- Pivot of a hand-pressed release lever in the side of a gripper head.
- Heights from the seat on which the lever lies:
  - the head's aluminium floor goes down 6.25 mm from the seat, with a 4.00 mm hole right through;
  - the lever is 14 mm high with a 4.10 mm bore;
  - a lid closes the head 21.5 mm above the seat and has no hole here.
- The lever is put in first, from the side; the pin follows from above.
- It swings only 3.5°, against a light spring, and must neither lift off nor bind.
- A hand presses it with up to 100 N, which the pivot may have to take alone at the lever's mid-height.
- Needed: 200 a year. Indoor air, some dust.

With no hole in the lid, the pin has to stand in the floor alone. Its 4.02 mm shank is pressed into the full 6.25 mm of the 4.00 mm hole, and ends flush underneath.

A head 7 mm wide and 2 mm thick keeps the lever down. Its underside is 14.3 mm above the seat, so the lever has 0.3 mm of play. The head ends 5.2 mm below the lid.

As a cantilever the pin bends most at the seat: 100 N × 7.15 mm on a 4 mm section is about 112 MPa, which C45 carries easily. The piece is turned from bar in one clamping and parted off, then nickel plated against wear and rust. A 0.3 mm chamfer starts it in the hole.

CAD program (CadQuery, mm):

```python
"""Lever pin, head up. z = 0 is the gripper head's mid-height, 9.15 above the lever's seat."""

import cadquery as cq

LEAD = 0.5  # chamfer on the top edge of the pin's head
HEAD_H = 30.8
CLAW_PLAY = 0.3
TIGHT = 0.02
PADDLE_Z = -2
PADDLE_H = 14
PADDLE_PIN = 4

PADDLE_SEAT_Z = PADDLE_Z - (PADDLE_H + CLAW_PLAY) / 2

shank, neck = PADDLE_PIN + TIGHT, PADDLE_SEAT_Z + PADDLE_H + CLAW_PLAY
pin = (
    cq.Workplane("XY", origin=(0, 0, -HEAD_H / 2))
    .circle(shank / 2)
    .extrude(neck + HEAD_H / 2)
    .faces("<Z")
    .edges()
    .chamfer(0.3)
    .faces(">Z")
    .workplane()
    .circle(7 / 2)
    .extrude(2)
    .faces(">Z")
    .edges()
    .chamfer(LEAD)
)

result = pin
```
